In a valve actuator with two stacked pistons, this is the lower one. Its underside is the datum, in the shut position; it rises 0.75 mm. It runs in a 32 mm bore whose floor lies at -2 mm and which widens from 5.3 mm up. It must push a steel plug at -13.85 mm, through an 8 mm bore from -12.4 to -2.7 mm, and meet the upper piston's flat face at 16 mm, through a fixed plate from 8 to 13 mm, also bored 8 mm.

Air of 4 to 6 bar arrives through a 3 mm hole in the upper piston. It has to fill the spaces under both pistons and leak neither past the plate nor down to the plug. The spring load passing through is 455 N. The valve has a weight limit, so keep it light. We build 3,000 a year.

Piston, stem and rod are one piece of 6061-T6, turned from bar, tumbled and anodised for wear. One piece keeps the three sealing diameters in line and needs no joint to seal.

The disc is 31.88 mm across and 5 mm thick, the rods 7.94 mm. Its groove leaves a 2 mm O-ring 1.75 mm to the bore, a squeeze of 12 %. The two rod grooves leave 1.5 mm rings 1.25 mm, 17 %. The weakest section is the upper rod groove, 5.5 mm across with the air bore in it: 455 / 16.7 = 27 MPa, a tenth of the alloy's yield.

A 3 mm bore comes down from the top and stops 2.8 mm below the disc, so the stem stays closed towards the plug. Cross holes of 1.5 mm, 1.4 mm under each piston's face, let the air out where it has to push.

CAD program (CadQuery, mm):

```python
"""Lower piston."""

import cadquery as cq

STROKE = 0.75
ROD_BORE, PLAY = 8, 0.06  # guides of stem and rod
BREAK = 0.3
FLOOR_Z = 8.5
RIM_H = 6
FOIL = 0.1
BACKING_FOILS = 2
DOME = 1.1
BUTTON_H = 9
LOWER_BORE = 32
PISTON_GROOVE, ROD_GROOVE = (2.6, 1.75), (2, 1.25)
PISTON_H = 5
PISTON_PLAY = 0.12
LOWER_Z, UPPER_Z = 38, 54
STEM_SEAL_Z = 31.5
ROD_SEAL_Z = 48.2
AIR_D, CROSS_D, CROSS_OFF = 3, 1.5, 1.4  # pilot air down the rods and out under each piston
FOIL_Z = FLOOR_Z + RIM_H
CLAMP_Z = FOIL_Z + (1 + BACKING_FOILS) * FOIL
BUTTON_Z = CLAMP_Z + DOME - STROKE
ROD_D = ROD_BORE - PLAY


def groove(d, root_d, z, width):
    """Ring of a groove from the diameter d to its root, its middle at z."""
    return cq.Workplane("XY", origin=(0, 0, z - width / 2)).circle(d / 2).circle(root_d / 2).extrude(width)


def seal_groove(bore, z, width, depth):
    return bore, bore - 2 * depth, z, width


LOWER_D, STEM_TIP, ROD_TOP = LOWER_BORE - PISTON_PLAY, BUTTON_Z + BUTTON_H - LOWER_Z, UPPER_Z - LOWER_Z
LOWER_GROOVES = [seal_groove(ROD_BORE, ROD_SEAL_Z - LOWER_Z, *ROD_GROOVE), seal_groove(LOWER_BORE, PISTON_H / 2, *PISTON_GROOVE)]
STEM_GROOVE = seal_groove(ROD_BORE, STEM_SEAL_Z - LOWER_Z, *ROD_GROOVE)
CROSS_HOLES, AIR_END = (-CROSS_OFF, ROD_TOP - CROSS_OFF), -2 * CROSS_OFF

rod = (
    cq.Workplane("XY", origin=(0, 0, STEM_TIP))
    .circle(ROD_D / 2)
    .extrude(ROD_TOP - STEM_TIP)
    .edges("%CIRCLE")
    .chamfer(BREAK)
)
piston = (
    cq.Workplane("XY")
    .circle(LOWER_D / 2)
    .extrude(PISTON_H)
    .edges("%CIRCLE")
    .chamfer(BREAK)
    .union(rod)
)
for sizes in (*LOWER_GROOVES, STEM_GROOVE):
    piston = piston.cut(groove(*sizes))

piston = piston.faces(">Z").workplane(origin=(0, 0, ROD_TOP)).hole(AIR_D, ROD_TOP - AIR_END)
cross_holes = (
    cq.Workplane("XZ")
    .pushPoints([(0, z) for z in CROSS_HOLES])
    .circle(CROSS_D / 2)
    .extrude(ROD_D, both=True)
)

result = piston.cut(cross_holes)
```
